- Holds the gearmotor that turns a robot's tool shaft by a toothed belt, and lets a fitter set the belt.
- Datum: the gearhead's axis in its working position and its mounting face; x toward the driven pulley.
- Gearhead stands on top, shaft down: 35 mm spigot, 3 high; four M4 threads on a 44 mm circle at 45°.
- Its belt pulley is 42 mm across and begins 6 mm under the gearhead's face, with a 24 mm hub reaching up inside.
- Frame: four lugs with M4 threads at x ±18, y ±46.
- The belt pulls 700 N along x, centred 20 mm under the face. At peak torque the gearhead also twists the plate about its axis with 12 N m.
- Travel needed: 8 mm toward the driven pulley to free the belt, 2 mm away to tighten it.
- 600 a year.

The pulley leaves 6 mm under the gearhead. A 5 mm plate keeps 1 mm of air above the pulley, and in S235 it is stiff enough for 700 N acting 20 mm below the face.

No screw head may stand out underneath, because the pulley's rim reaches under the heads. So the gearhead is held from below by four countersunk M4 screws, flush with the plate.

The 35 mm seat is bored 3.3 mm deep for the 3 mm spigot, and a 26 mm hole goes on through for the pulley's hub, 1 mm clear all round.

Outline and slots are laser cut, 68 x 110 mm. The slots are 5 mm wide with 10 mm of travel, set 3 mm off centre to give 8 forward and 2 back. Friction under four M4 screws holds the setting: 175 N each from the belt's pull and 61 N each from the gearhead's twist, together 233 N at the worst screw, which needs about 1.6 kN of clamping. The seat is milled, since a laser edge doesn't centre a gearhead. Zinc plating follows.

CAD program (FreeCAD, mm):

```python
"""Roll motor plate. z runs up from its underside; the gearhead's mounting face lies at z = 5."""

import FreeCAD as App
import Part
from FreeCAD import Vector
from math import cos, radians, sin

CLEAR = {3: 3.4, 4: 4.5, 5: 5.5, 6: 6.6, 8: 9}
LEAD_IN = 0.5


def polar(r, angle):
    return r * cos(radians(angle)), r * sin(radians(angle))


def circle_of(d, count, first=0):
    return [polar(d / 2, first + 360 * k / count) for k in range(count)]


def both_sides(*spots):
    return [(x, side * y) for x, y in spots for side in (1, -1)]


def corners(x, y):
    return both_sides((x, y), (-x, y))


GEARHEAD_SPIGOT = 35
GEARHEAD_TAPS = circle_of(44, 4, 45)
MOTOR_PLATE_T = 5
MOTOR_PLATE_W = 110
MOTOR_PLATE_CORNER = 5
SLACK_TRAVEL, TAKE_UP = 8, 2  # a plate slides forward until its belt's teeth are out of mesh, and back to tension it
ROLL_PLATE_L = 68
ROLL_SLOTS = corners(18, 46)
ROLL_PLATE_WAY, ROLL_PLATE_SEAT = 26, 3.3
SUNK_HEAD = 9.1


def moved(spots, x):
    return [(u + x, v) for u, v in spots]


def disc(d, z0, z1, x=0, y=0):
    return Part.makeCylinder(d / 2, z1 - z0, Vector(x, y, z0))


def seat(d, mouth, floor):
    """A round register with a lead-in."""
    lead_in = Part.makeCone(d / 2, d / 2 + LEAD_IN, LEAD_IN, Vector(0, 0, mouth - LEAD_IN))
    return [disc(d, floor, mouth), lead_in]


def sunk_hole(d, depth, x, y):
    head = Part.makeCone(SUNK_HEAD / 2, d / 2, (SUNK_HEAD - d) / 2, Vector(x, y, 0))
    return [disc(d, 0, depth, x, y), head]


def slot(length, d, height, x, y):
    """A slot of the given length between its end centres."""
    a, r = length / 2, d / 2
    p1, p2 = Vector(x - a, y - r, 0), Vector(x + a, y - r, 0)
    p3, p4 = Vector(x + a, y + r, 0), Vector(x - a, y + r, 0)
    wire = Part.Wire([
        Part.LineSegment(p1, p2).toShape(),
        Part.Arc(p2, Vector(x + a + r, y, 0), p3).toShape(),
        Part.LineSegment(p3, p4).toShape(),
        Part.Arc(p4, Vector(x - a - r, y, 0), p1).toShape(),
    ])
    return Part.Face(wire).extrude(Vector(0, 0, height))


def motor_plate_blank(length, slots):
    blank = Part.makeBox(length, MOTOR_PLATE_W, MOTOR_PLATE_T, Vector(-length / 2, -MOTOR_PLATE_W / 2, 0))
    upright = [e for e in blank.Edges if e.BoundBox.ZLength > MOTOR_PLATE_T / 2]
    blank = blank.makeFillet(MOTOR_PLATE_CORNER, upright)
    for x, y in moved(slots, (TAKE_UP - SLACK_TRAVEL) / 2):
        blank = blank.cut(slot(SLACK_TRAVEL + TAKE_UP, 5, MOTOR_PLATE_T, x, y))
    return blank


def make_roll_motor_plate():
    plate = motor_plate_blank(ROLL_PLATE_L, ROLL_SLOTS)
    cuts = [disc(ROLL_PLATE_WAY, 0, MOTOR_PLATE_T)]
    cuts += seat(GEARHEAD_SPIGOT, MOTOR_PLATE_T, MOTOR_PLATE_T - ROLL_PLATE_SEAT)
    for x, y in GEARHEAD_TAPS:
        cuts += sunk_hole(CLEAR[4], MOTOR_PLATE_T, x, y)
    for tool in cuts:
        plate = plate.cut(tool)
    return plate.removeSplitter()


result = make_roll_motor_plate()
Part.show(result)
```
